In a press-feeding robot, a lift carriage carries a box column. This part joins them. Datum: swing axis, x positive to the rear.
- Below: two upright plates 15 mm thick, centred at y = ±107.5, with M8 threads at x = -100, -20 and 55. The one at -107.5 has 6 mm dowels at x = -60 and 20, standing 8 mm up.
- Above: a column covering x = -129 to 75 and y = ±88. Its side walls, centred at y = ±80.5, have M6 threads at x = -103, -27 and 49, and 4 mm pins at x = -65 and 11, standing 6 mm down.
- Nine cables rise at x = 2, y = 0, in a rubber clamp 24 × 78 mm.
- Two M4 earth terminals on the underside.
- At the top of the stroke, 23 mm remain between the lower plates and the hood's seal.
- Load: 250 N m of tilt, from any side.
- 300 a year.

The column is narrower than the plates that carry it, so the load crosses a short step of 107.5 - 80.5 = 27 mm. Tilted sideways, each lower plate holds with 250 / 0.215 = 1,160 N, which bends the shelf with 31 N m. At 15 mm thick and 224 mm long, that is about 4 MPa through the screw holes.

I laser-cut it from 6061 tooling plate, which is flat enough to seat the column, then drill and counterbore it. At 240 mm wide, it leaves room to drive the M8 screws from above, beside the column. Their heads are sunk 8.5 mm, because heads standing on top would fill the 23 mm under the seal. The column's M6 screws come from below.

Each dowel pair gets one round hole and one slot 2 mm longer than wide, so spacing errors do not jam it. The cables pass a round-ended slot of 100 × 24 mm. The earth terminals get M4 threads.

The part in CadQuery (millimetres):

```python
"""Shelf."""

import cadquery as cq

SIDES = (-1, 1)
CLEAR = {3: 3.4, 4: 4.5, 5: 5.5, 6: 6.6, 8: 9, 10: 11}
RECESS = {3: 6, 4: 8, 5: 9.5, 6: 11, 8: 14.5}  # counterbore across
SINK = {3: 3.4, 4: 4.4, 5: 5.4, 6: 6.5, 8: 8.5}  # counterbore deep
DOWEL, DOWEL_L = 6, 16  # ISO 2338
PIN, PIN_L = 4, 12  # ISO 2338
SLOT_ROOM, SLOT_PLAY = 2, 0.02  # the second dowel of a pair stands in a slot that is so much longer and wider
RIB_X = 135
RAIL_25 = dict(w=23, h=22, waist=16.6, hole=7, head=11, sink=9, top=40, gap=5.5, wide=48, body=48, length=84, steel=58, along=35, across=35, deep=8, port=35.5)  # a guide rail with its runner; only top, their height together, is used here
CARRIAGE_W = 230
CARRIAGE_X = RIB_X - RAIL_25["top"]  # the shelf's rear edge
CHEEK_T = 15
CHEEK_Y = (CARRIAGE_W - CHEEK_T) / 2
CHEEK_TOP_X, CHEEK_DOWEL_X = (-100, -20, 55), (-60, 20)
LANE = 7.5
MOTOR_CABLE = 7
ENCODER_CABLE = 6
SIGNAL_CABLE = 6
HOSE = 6
LEAD_WIRE = 4
LANES = {"swing encoder": ENCODER_CABLE, "swing motor": MOTOR_CABLE, "wrist encoder": ENCODER_CABLE, "wrist motor": MOTOR_CABLE, "reach encoder": ENCODER_CABLE, "reach motor": MOTOR_CABLE,
         "signal": SIGNAL_CABLE, "earth": LEAD_WIRE, "air": HOSE}  # the lines through the clamp, side by side along x, and their diameters
LANE_AT = {name: LANE * (k - (len(LANES) - 1) / 2) for k, name in enumerate(LANES)}
CABLE_X = 2
SHELF_SLOT = (100, 24)
COL_X = -27
COL_L = 204
COL_W = 176
SHELF_T, SHELF_W = 15, 240
SIDE_T = 15
SIDE_Y = (COL_W - SIDE_T) / 2
SIDE_END_X = (-76, 0, 76)
SIDE_SCREWS = [(COL_X + dx, side * SIDE_Y) for dx in SIDE_END_X for side in SIDES]
SIDE_PIN_X = (-38, 38)
SHELF_EARTHS = [(-25, -60), (CABLE_X + LANE_AT["earth"], 66)]  # under the shelf: the wire that comes, and the one that goes on through the clamp
SIDE_PINS = [(COL_X + dx, side * SIDE_Y) for side in SIDES for dx in SIDE_PIN_X]


def top(body):
    return body.faces(">Z").workplane(origin=(0, 0, 0))


SHELF_SCREWS = [(x, side * CHEEK_Y) for x in CHEEK_TOP_X for side in SIDES]
SHELF_DOWELS = [(x, -CHEEK_Y) for x in CHEEK_DOWEL_X]  # both in the lower plate at -y

FRONT_X = COL_X - COL_L / 2

shelf = (
    cq.Workplane("XY", origin=((FRONT_X + CARRIAGE_X) / 2, 0, 0))
    .box(CARRIAGE_X - FRONT_X, SHELF_W, SHELF_T, centered=(True, True, False))
    .edges("|Z")
    .fillet(6)
)
shelf = top(shelf).pushPoints(SHELF_SCREWS).cboreHole(CLEAR[8], RECESS[8], SINK[8])
shelf = top(shelf).pushPoints(SIDE_SCREWS).hole(CLEAR[6])

# For each pair of dowels: a hole for the first, which locates, and a slot for the second, which points at the hole and only sets the direction.
shelf = top(shelf).pushPoints(SHELF_DOWELS[::2]).hole(DOWEL)
shelf = shelf.cut(
    cq.Workplane("XY")
    .pushPoints(SHELF_DOWELS[1::2])
    .slot2D(DOWEL + SLOT_ROOM, DOWEL + SLOT_PLAY)
    .extrude(DOWEL_L / 2 + 2)
)
shelf = top(shelf).pushPoints(SIDE_PINS[::2]).hole(PIN)
shelf = top(shelf).pushPoints(SIDE_PINS[1::2]).slot2D(PIN + SLOT_ROOM, PIN + SLOT_PLAY).cutBlind(-(PIN_L / 2 + 1))

shelf = top(shelf).pushPoints(SHELF_EARTHS).hole(4)  # M4
shelf = top(shelf).center(CABLE_X, 0).slot2D(*SHELF_SLOT).cutBlind(-SHELF_T)

result = shelf
```
